On a tool changer's swinging arm, this part sits on the shaft between the arm and an end cap and passes the cap's clamping force on to the arm. Measured from the arm's front face, the 40 mm shaft projects 44 mm, and a 12 mm wide key that also drives the arm projects 19 mm, its top 23 mm from the axis. The cap is 130 mm across and is pulled on by one M12 bolt in the shaft's end. The arm is 96 mm wide, with slots that begin 67 mm from the axis. It reverses under up to 234 N m, in coolant mist. Yearly need: 50.

The clamping force must reach the arm and not end on the shaft. I make the hub 46 mm long, 2 mm more than the shaft projects, so the cap always bears on the hub.

Its diameter is 94 mm. That stays just inside the arm's width and well short of the slots, and it spreads the force widely: about 40 kN from an M12 bolt on a ring of 94 by 40 mm is 7 MPa. A wide seat also helps to keep the arm from rocking when it reverses.

The keyway is 12 mm wide and reaches 23.3 mm from the axis, 0.3 mm above the key. The key needs only 19 mm of it, but a broach has to run right through, so the keyway is open at both ends.

C45 bar is turned, bored and broached. Zinc plating keeps off rust.

CAD program (build123d, mm):

```python
"""Arm hub."""

from build123d import *

ARM_W = 96
SHAFT_SEAT = 40
HUB_L = 46
CUT = Mode.SUBTRACT
UP = (Align.CENTER, Align.CENTER, Align.MIN)


def both(size):
    return -size / 2, size / 2


def block(x, y, z, mode=Mode.ADD, radius=0):
    """A block between pairs of coordinates, its edges along z rounded if a radius is given."""
    with BuildSketch(Plane.XY.offset(min(z)), mode=Mode.PRIVATE) as plan:
        with Locations((sum(x) / 2, sum(y) / 2)):
            Rectangle(abs(x[1] - x[0]), abs(y[1] - y[0]))
        if radius:
            fillet(plan.vertices(), radius)
    extrude(Plane.XY.offset(min(z)) * plan.sketch_local, abs(z[1] - z[0]), dir=(0, 0, 1), mode=mode)


def barrel(d, z, at=(0, 0), mode=Mode.ADD):
    """A cylinder along z between two heights."""
    with Locations((*at, min(z))):
        Cylinder(d / 2, abs(z[1] - z[0]), align=UP, mode=mode)


def arm_bore(length):  # keyed hub 40
    barrel(SHAFT_SEAT, (0, length), mode=CUT)
    block(both(12), (0, SHAFT_SEAT / 2 + 3.3), (0, length), CUT)


with BuildPart() as hub:
    barrel(ARM_W - 2, (0, HUB_L))
    arm_bore(HUB_L)

result = hub.part
```
